- Job: steady the upright control rod of a hydraulic jack part-way up its column, so that a knock on the lever does not bend the rod or strain the valve below.
- Rod: 10 mm in diameter, painted. It turns half a turn and moves 0.9 mm endwise.
- Column: mild steel tube, 114.3 mm outside, 3.6 mm wall, painted after all its fittings are on. The rod's axis is parallel to the tube's and 80.4 mm from it.
- Load: a hand may push 100 N sideways on the lever, 101 mm above this part. The rod's lower hold is 205 mm below, so about 150 N reaches the part.
- Garage use, with oil and grit.
- 1,500 a year.

The part only has to bridge the 23.3 mm between the tube's surface and the rod's axis and carry 150 N, so a flat piece of 6 mm mild steel does. It is laser cut, welded to the tube and painted with it.

The root is cut to the tube's own 57.15 mm radius, so it sits without a gap for the weld. The body is 23 mm wide and ends in a round of the same width about the hole, which leaves 6 mm of metal all round. Bending at the root is about 150 x 23 / 529 = 7 MPa.

The hole is 11 mm for the 10 mm rod. The 0.5 mm a side takes the paint on both parts and some weld pull, and still lets the rod turn and slide freely. It needs no bush, as the rod turns only when a load is lowered.

The model, in FreeCAD:

```python
"""Rod eye."""

from math import hypot, sqrt

import FreeCAD as App
import Part
from FreeCAD import Vector

PLATE_T = 6  # the eye's thickness
RELEASE_X = -66
RELEASE_Y = 46
TANK_D = 114.3
EYE_D = 23
EYE_HOLE = 11
RELEASE_R = hypot(RELEASE_X, RELEASE_Y)

r = EYE_D / 2
z = -PLATE_T / 2
tank_x = TANK_D / 2 - RELEASE_R  # the tank's wall on the eye's centre line
corner_x = sqrt((TANK_D / 2) ** 2 - r**2) - RELEASE_R  # and at the eye's sides

outline = Part.Wire(
    [
        Part.LineSegment(Vector(corner_x, -r, z), Vector(0, -r, z)).toShape(),
        Part.Arc(Vector(0, -r, z), Vector(r, 0, z), Vector(0, r, z)).toShape(),
        Part.LineSegment(Vector(0, r, z), Vector(corner_x, r, z)).toShape(),
        Part.Arc(
            Vector(corner_x, r, z), Vector(tank_x, 0, z), Vector(corner_x, -r, z)
        ).toShape(),
    ]
)
bore = Part.makeCylinder(EYE_HOLE / 2, 2 * PLATE_T, Vector(0, 0, -PLATE_T))

eye = Part.Face(outline).extrude(Vector(0, 0, PLATE_T)).cut(bore)

result = eye
Part.show(result)
```
